Inside a robot's forearm, a bevel wheel turns the motor's drive sideways. This shaft takes it out through the wall to a flat gear case. Positions run outward from the forearm's middle plane, in mm.
- Bevel wheel: 8 mm bore with a keyway for a 2 mm key, hub face at 30. A stub with the same bore continues inward to −9; wheel and stub have their own bearing.
- A shim, 0.5 nominal, lies against the hub face and sets the bevel mesh.
- Forearm wall: 16 mm hole.
- Driven wheel: 88 teeth, module 0.8, from 69 to 75, at 42 mm centres.
- Outer bearing: 8 x 16 x 5, from 75.5 to 80.5, in a removable cover.
- Peak torque 1.85 N m at up to 1,300 rpm, reversing.
- It must draw out once the cover is off.
- Yearly need: 800.

At 42 mm centres and module 0.8 the pinion has 17 teeth and an 11.6 mm root. As a loose gear on an 8 mm keyed shaft it would keep only 0.8 mm of metal over the keyway. I cut the teeth on the shaft itself.

The shaft is 88.5 mm long. Its inner end is 7.98 mm and slides into the bevel wheel and stub. The outer end has the same size for its bearing, so the whole shaft pulls out toward the cover. Between them it is 11.2 mm thick. That passes the 16 mm hole, gives the shim a shoulder at 30.5, and lies below the tooth root so the hob can run out.

The weakest section is at the keyseat, where 6.8 mm is left: 16 x 1,850 / (π x 6.8³) = 30 MPa in shear. The teeth decide the steel: 16MnCr5, hobbed and case-hardened, with the seats ground afterwards.

CAD program (CadQuery, mm):

```python
"""J5 cross shaft."""

import math

import cadquery as cq

KEY_DEPTH = {2: (1.2, 1), 3: (1.8, 1.4), 4: (2.5, 1.8), 5: (3, 2.3), 6: (3.5, 2.8), 8: (4, 3.3)}  # DIN 6885: shaft, hub
SLIP = 0.04
J5_PINION = (0.8, 17, 0.04)  # module, teeth, thin: what a tooth is cut under half the pitch
PRESSURE_ANGLE = 20
BEARING_688 = (8, 16, 5)
GEAR_FACE = 75.5
OUTER_GEARS = (69, 75)
BEVEL_HUB = 30
CROSS_KEY = (2, 12, 22)
CROSS_END = -8
BEVEL_SHIM = (8, 14, 0.5)


def flank(module, teeth, thin):
    """(radius, half angle of the gap) from the root to beyond the tip of an involute tooth."""
    pitch, alpha = module * teeth / 2, math.radians(PRESSURE_ANGLE)
    base, root, top = pitch * math.cos(alpha), pitch - 1.25 * module, pitch + 1.25 * module
    gap = (math.pi * module / 2 + thin) / (2 * pitch) - (math.tan(alpha) - alpha)

    def half(r):
        a = math.acos(min(base / r, 1))
        return gap + math.tan(a) - a

    return [(r, half(r)) for r in [root] + [base + (top - base) * f for f in (0, 0.15, 0.4, 0.7, 1)]]


d, _, w = BEARING_688
module, teeth, thin = J5_PINION
start, end = OUTER_GEARS
journal = (d - SLIP / 2) / 2
shoulder = BEVEL_HUB + BEVEL_SHIM[2]
tip = module * (teeth + 2) / 2
edge = 0.5

shaft = (
    cq.Workplane("XZ")
    .polyline([
        (0, CROSS_END),
        (journal - edge, CROSS_END),
        (journal, CROSS_END + edge),
        (journal, shoulder),
        (5.6 - edge, shoulder),
        (5.6, shoulder + edge),
        (5.6, start),
        (tip, start),
        (tip, end),
        (5, end),
        (5, GEAR_FACE - 0.2),
        (4.8, GEAR_FACE),
        (journal, GEAR_FACE),
        (journal, GEAR_FACE + w - edge),
        (journal - edge, GEAR_FACE + w),
        (0, GEAR_FACE + w),
    ])
    .close()
    .revolve(360, (0, 0, 0), (0, 1, 0))
)

# keyseat
width, length, middle = CROSS_KEY
depth = KEY_DEPTH[width][0]
keyseat = (
    cq.Workplane("YZ", origin=(d / 2 - depth, 0, middle))
    .slot2D(length, width, 90)
    .extrude(depth + 0.2)
)
shaft = shaft.cut(keyseat)

# Spur teeth, the first centred on x.
right, left = [
    [(r * math.cos(s * a), r * math.sin(s * a)) for r, a in flank(module, teeth, thin)]
    for s in (-1, 1)
]
gap = (
    cq.Workplane("XY", origin=(0, 0, start))
    .moveTo(*right[0])
    .lineTo(*right[1])
    .spline(right[2:], includeCurrent=True)
    .lineTo(*left[-1])
    .spline(left[-2:0:-1], includeCurrent=True)
    .lineTo(*left[0])
    .close()
    .extrude(end - start)
)
for k in range(teeth):
    shaft = shaft.cut(gap.rotate((0, 0, 0), (0, 0, 1), (k + 0.5) * 360 / teeth))

result = shaft
```
